Closes the front of an electric cylinder and guides its 40 mm rod. Datum z = 0 is the barrel's front end, z forward.

- Barrel: 75 square; seat 64 across, 7.5 deep; joint sealed against dust.
- Four screws on a 56.5 square: heads 15 across and 6 high with undersides at z = 8.5, bodies 11 across. Heads must lie below the front face, where mounting flanges seat.
- Those flanges have a 52 mm centring bore.
- Guide bush: 44 outside, 25 long, pressed in.
- Wiper: 48 outside, 5 wide, lip 6.5 high, ahead of the bush.
- Rubber buffer: 56 x 42 x 5, rear face at z = -11.
- Switch slots, two per side, 15 from the middle, 6.5 wide and 5.5 deep: switches slide in from the front.
- 500 a year.

The rod runs true only if the barrel spigot and the bush seat share an axis. So the cap is milled from 6061-T6 first, and spigot, bush seat and wiper groove are then turned in one chucking. It is black anodised.

The plate is 15 mm thick, which puts the screw heads 0.5 mm below the face. The nose is 51.8 across for the 52 mm flanges and ends at z = 29. Around the 48 mm wiper that leaves a wall of 1.9 mm.

The bush lies from z = -6 to 19, partly inside the 7 mm spigot, which keeps the cap short. A 2.5 mm land parts it from the wiper. A recess 1 mm deep locates the buffer.

Eight notches, 8.5 wide and 7.2 deep with round ends, uncover the full switch slots and still stop outside the spigot. An O-ring groove in the spigot seals the joint.

The part in CadQuery (millimetres):

```python
"""Front cap."""

import cadquery as cq

LEAD_IN = 0.5  # chamfer on bores, pilots and shaft ends
SLIP = 0.04  # play of a pilot, off the shaft
SQUARE = 75
TIE_SQUARE = 56.5
LOBE_R = (SQUARE - TIE_SQUARE) / 2
SLOT_AT = 15
SEAT_D = 64
SPIGOT_D, SPIGOT_L = SEAT_D - SLIP, 7
GLAND_AT, GLAND_W, GLAND_ROOT = 2.2, 2.65, 60.8
CAP_T, CAP_NOTCH_W, CAP_NOTCH_DEPTH = 15, 8.5, 7.2  # the notches uncover the whole of each switch slot
SLEEVE_HEAD_D = 15
SLEEVE_HEAD_H = 6
SLEEVE_D = 11
SLEEVE_PLAY = 0.5
NOSE_D, NOSE_L = 51.8, 29  # pilot 52 d11 of size 63 electric cylinders, whose wiper is wider than the 45 of ISO 15552
BUSH_OD = 44
BUSH_L = 25
LAND_D, LAND_L = 41, 2.5
WIPER_OD = 48
WIPER_W = 5
WIPER_LIP_D = 44
BUFFER_SEAT, BUFFER_PLAY = 1, 0.2
FRONT_BUFFER = (56, 42, 5)  # outside, inside, thickness
SLEEVE_SINK = SLEEVE_HEAD_H + SLEEVE_PLAY  # in the cap
BUSH_AT = BUFFER_SEAT - SPIGOT_L  # in the cap
WIPER_AT = BUSH_AT + BUSH_L + LAND_L  # in the cap


def grid(width, height, middle=0):
    return [(i * width / 2, middle + j * height / 2) for i, j in ((1, 1), (-1, 1), (-1, -1), (1, -1))]


TIE_HOLES = grid(TIE_SQUARE, TIE_SQUARE)


def turned(points):
    """The turned shape between a profile, through points (diameter, z), and the axis."""
    profile = [(0, points[0][1]), *[(d / 2, z) for d, z in points], (0, points[-1][1])]
    return cq.Workplane("XZ").polyline(profile).close().revolve(360, (0, 0, 0), (0, 1, 0))


def spigot(shoulder, way):
    """The profile of a barrel spigot with its O-ring groove, from the shoulder out."""
    steps = [(SPIGOT_D, 0), (SPIGOT_D, GLAND_AT), (GLAND_ROOT, GLAND_AT), (GLAND_ROOT, GLAND_AT + GLAND_W), (SPIGOT_D, GLAND_AT + GLAND_W),
             (SPIGOT_D, SPIGOT_L - LEAD_IN), (SPIGOT_D - 2 * LEAD_IN, SPIGOT_L)]
    return [(d, shoulder + way * z) for d, z in steps]


CAP_INSIDE = [(FRONT_BUFFER[0] + BUFFER_PLAY, -SPIGOT_L), (FRONT_BUFFER[0] + BUFFER_PLAY, BUSH_AT), (BUSH_OD + 2 * LEAD_IN, BUSH_AT), (BUSH_OD, BUSH_AT + LEAD_IN),
              (BUSH_OD, BUSH_AT + BUSH_L), (LAND_D, BUSH_AT + BUSH_L), (LAND_D, WIPER_AT), (WIPER_OD, WIPER_AT), (WIPER_OD, WIPER_AT + WIPER_W),
              (WIPER_LIP_D, WIPER_AT + WIPER_W), (WIPER_LIP_D, NOSE_L - LEAD_IN), (WIPER_LIP_D + 2 * LEAD_IN, NOSE_L)]

notches = (
    cq.Workplane("XY")
    .pushPoints(grid(SQUARE, 2 * SLOT_AT))
    .slot2D(2 * CAP_NOTCH_DEPTH, CAP_NOTCH_W)
    .extrude(CAP_T)
)

cap = (
    cq.Workplane("XY")
    .box(SQUARE, SQUARE, CAP_T, centered=(True, True, False))
    .edges("|Z")
    .fillet(LOBE_R)
    .cut(notches)
    .cut(notches.rotate((0, 0, 0), (0, 0, 1), 90))
    .union(turned([(NOSE_D, CAP_T), (NOSE_D, NOSE_L - LEAD_IN), (NOSE_D - 2 * LEAD_IN, NOSE_L)]))
    .union(turned(spigot(0, -1)))
    .cut(turned(CAP_INSIDE))
    .copyWorkplane(cq.Workplane("XY", origin=(0, 0, CAP_T)))
    .pushPoints(TIE_HOLES)
    .cboreHole(SLEEVE_D + SLEEVE_PLAY, SLEEVE_HEAD_D + SLEEVE_PLAY, SLEEVE_SINK)
)

result = cap
```
